- Purpose: a fender along each side of a tracked robot, so that door frames meet it and not the running belt.
- It mounts on three upright posts, each 12 mm wide, 150 mm apart, with an M6 thread 11 mm deep in its outer face. The posts end 10 mm above the thread's axis.
- The belt's outer edge runs 14 mm inside the posts' outer faces.
- It should cover at least 320 mm each way from the middle post.
- When the robot turns against a frame, up to 250 N pushes sideways on one end.
- Nothing on its outer face may catch.
- 40 a year, used outdoors.

A straight bar does this, so I saw it from 6061 bar of 14 x 20 mm with rounded edges. The 20 mm height ends level with the posts' tops.

Thickness follows from the push on the free end. The outer face reaches 213 mm beyond the front post's screw, so 250 N bends the bar there with 53 N m. The screw hole, its countersink and the rounded edges leave a section modulus of about 310 mm³, and the stress is about 170 MPa, well under the 276 MPa yield of 6061-T6.

Both ends are cut at 45°, the outer face being the shorter, so a door frame slides off instead of hooking. For the same reason the three M6 screws are countersunk. The bar is 736 mm long in all and 716 mm on its outer face, which covers more than 350 mm each way.

Left plain, each cut would leave a sharp 45° edge at the end of the inner face, which can cut a hand that grips the bar there. Both are rounded to 3 mm, like the long edges. A radius of 1 mm would end 1.7 mm up the cut, within the rounding of the long edges, and leave an edge of about 72° at each corner. The outer face keeps its length.

CAD program (CadQuery, mm):

```python
"""Rail. Its inner face lies on z = 0; x points to the robot's rear, with the middle post at x = 125."""

import cadquery as cq

CLEARANCE = {2: 2.4, 2.5: 2.9, 3: 3.4, 4: 4.5, 5: 5.5, 6: 6.6, 8: 9, 12: 12.5}
SUNK_HEAD = 2.24  # ISO 10642: head over thread
RAIL_X = (-245, 485)
RAIL_SECTION = (14, 20)
RAIL_ROUND = 3  # on the long edges and on the tips of the slanted ends
POST_X = (-25, 125, 275)

thick, high = RAIL_SECTION
rail = (
    cq.Workplane("YZ")
    .workplane(offset=RAIL_X[0] - thick)
    .center(0, thick / 2)
    .rect(high, thick)
    .extrude(RAIL_X[1] - RAIL_X[0] + 2 * thick)
    .edges("|X")
    .fillet(RAIL_ROUND)
)

front, rear = RAIL_X[0] - thick / 2, RAIL_X[1] + thick / 2  # where the 45 degree cuts would meet the inner face
slanted_ends = (
    cq.Workplane("XZ")
    .polyline([(front, 0), (rear, 0), (rear - 2 * thick, 2 * thick), (front + 2 * thick, 2 * thick)])
    .close()
    .extrude(high, both=True)
    .edges("|Y")
    .edges("<Z")
    .fillet(RAIL_ROUND)
)
rail = rail.intersect(slanted_ends)

rail = (
    rail.copyWorkplane(cq.Workplane("XY", origin=(0, 0, thick)))
    .pushPoints([(x, 0) for x in POST_X])
    .cskHole(CLEARANCE[6], SUNK_HEAD * 6, 90)
)

result = rail
```
